Four splayed legs hold up a seated clay target thrower, and they come off for transport. This part is the upper end of a leg and joins it to the stand. Datum: the point where the leg's axis meets this part's upright outer face.

- Leg: steel tube, 31.75 mm across with a 1.5 mm wall, 30 degrees from vertical, closed at the foot except for a vent, and powder coated.
- Bracket on the stand: an upright plate that lies against the outer face. Two 9 mm holes, 48 mm apart, 30 mm above the datum. An opening 39 mm wide lets the leg through from below. The bracket's lower edge is 10 mm below the datum.
- Room behind the bracket: 9.5 mm deep, 64 mm wide between the bend radii, and up to 43 mm above the datum. This part enters from below.
- Load: 600 N upward at the foot, 239 mm outboard.
- 8,000 a year, for outdoor use.

With only 9.5 mm behind the bracket there is no room for a plate and nuts, so the plate itself is tapped M8. It is S235, 7.94 mm thick, more than the height of an M8 nut, and leaves 1.6 mm free for sliding in.

The foot's load makes 600 N × 239 mm = 143 N m. The bracket's lower edge and the screws, 40 mm apart, take it as a couple, which puts 1.8 kN on each screw.

Cut at this angle, the leg's end is an ellipse 63.5 mm tall. The plate is 78 mm tall and set 3.5 mm high, so it carries the weld all round and still reaches past the screws. Its 63 mm width just fits between the bracket's bends. An 8 mm hole in the middle vents the leg during coating. At 8,000 a year the outline is blanked, then drilled and tapped, and the threads are masked from the powder.

The part in CadQuery (millimetres):

```python
"""Leg plate, lying on its inner face: y points up the stand, and the brief's datum is at (0, 0, THICK)."""

import cadquery as cq

THICK = 7.94
VENT = 8  # drains and vents of closed tubes
BEAM_TOP = 460
CORNER = 3
LEG_BOLT_PITCH, LEG_BOLT_DOWN = 48, 13
LEG_Z = 417
LEG_PLATE_W, LEG_PLATE_H, LEG_PLATE_UP = 63, 78, 3.5  # slides up behind the bracket
LEG_PLATE_HOLES = [(side * LEG_BOLT_PITCH / 2, BEAM_TOP - LEG_BOLT_DOWN - LEG_Z) for side in (-1, 1)]

result = (
    cq.Workplane("XY")
    .center(0, LEG_PLATE_UP)
    .rect(LEG_PLATE_W, LEG_PLATE_H)
    .extrude(THICK)
    .edges("|Z")
    .fillet(CORNER)
    .cut(cq.Workplane("XY").circle(VENT / 2).extrude(THICK))
    .cut(cq.Workplane("XY").pushPoints(LEG_PLATE_HOLES).circle(8 / 2).extrude(THICK))  # M8
)
```
